This cover keeps glue and loose screws out of a table drive while the carriage runs beneath it. It is held at its ends only. Volume: 600 a year.

Heights are from the rail seat, widths from the middle, in mm.
- End plates stand 512 apart. Each takes two M3 screws into the cover, 56.4 left and right, 22.2 high.
- The carriage below is 22.5 high out to 45.5, 20 high out to 52, and 17.4 high out to 56.5.
- Its arms leave sideways between 10.5 and 13.5 high, and rise outside from 61.5 outward.
- They pass over the housing's side walls, which are 9 high and reach out to 56.
- The table passes over at 27.5.
- Keep 1.5 to everything that moves.

A hand may rest on the middle with 20 N; the cover must not touch the carriage then. It gets wiped with solvent.

A long, constant shape with threads in its ends is an extrusion: 6063-T6, sawn to 512, with M3 threads tapped 10 deep in two ports.

Between carriage and table there are 5 mm. With 1.5 of running gap on each side, 2 remain for the wall. The cover is 120 wide, which leaves 1.5 to the carriage's arms outside. Skirts come down to 15, also 1.5 above the arms where they pass beneath, so drips run off past the slot.

A flat 2 mm strip would be too limp over 512. The solid corners that hold the screw ports, together with the skirts, raise the second moment to about 1,600 mm⁴. Then 20 N in the middle bends it by F L³ / 48 E I = 0.5 mm, a third of the gap. Its own weight adds less than 0.1.

The part in CadQuery (millimetres):

```python
"""Y cover."""

import cadquery as cq

CORE = {3: 2.5, 4: 3.3, 5: 4.2, 6: 5, 8: 6.8}
RUNNING_GAP = 1.5  # between extrusions that pass each other
CARRIAGE_TOP = 22.5
BUFFER_PROUD = 4.5
STROKE, OVERTRAVEL = 400, 2.5  # of the carriage, and what is left at each end
Y_COVER_HALF = 60
Y_COVER_LOW = 15
Y_COVER_BOSS = (53.5, 18.9)
COVER_T = 2
Y_COVER_TOP = CARRIAGE_TOP + RUNNING_GAP + COVER_T
Y_COVER_PORTS = [(-56.4, 22.2), (56.4, 22.2)]
TABLE_L = 98
Y_HALF = (STROKE + TABLE_L) / 2 + OVERTRAVEL + BUFFER_PROUD


def mirrored(half):
    """A symmetric outline from its right half."""
    return half + [(-x, y) for x, y in reversed(half)]


def tap_ports(body, ports, m, depth, x0, x1):
    """Threads in both ends of an extrusion's screw ports."""
    for x, way in ((x0, 1), (x1, -1)):
        tool = cq.Workplane("YZ", origin=(x, 0, 0)).pushPoints(ports).circle(m / 2).extrude(way * depth)
        body = body.cut(tool)
    return body


out, top, t = Y_COVER_HALF, Y_COVER_TOP, COVER_T
boss_y, boss_z = Y_COVER_BOSS

cover = (
    cq.Workplane("YZ")
    .polyline(mirrored([
        (out, top),
        (out, Y_COVER_LOW),
        (out - t, Y_COVER_LOW),
        (out - t, boss_z),
        (boss_y, boss_z),
        (boss_y, top - t),
    ]))
    .close()
    .extrude(Y_HALF, both=True)
)

# outer top corners, lower lips, boss corners, inner top corners
cover = cover.edges("|X and >Z").fillet(1)
cover = cover.edges("|X and <Z").fillet(0.5)
cover = (
    cover.edges("|X")
    .edges(cq.selectors.BoxSelector((-1, -boss_y - 0.5, boss_z - 0.5), (1, boss_y + 0.5, boss_z + 0.5)))
    .fillet(2)
)
cover = (
    cover.edges("|X")
    .edges(cq.selectors.BoxSelector((-1, -boss_y - 0.5, top - t - 0.5), (1, boss_y + 0.5, top - t + 0.5)))
    .fillet(0.5)
)

cover = cover.cut(
    cq.Workplane("YZ").pushPoints(Y_COVER_PORTS).circle(CORE[3] / 2).extrude(Y_HALF, both=True)
)
cover = tap_ports(cover, Y_COVER_PORTS, 3, 10, -Y_HALF, Y_HALF)

result = cover
```
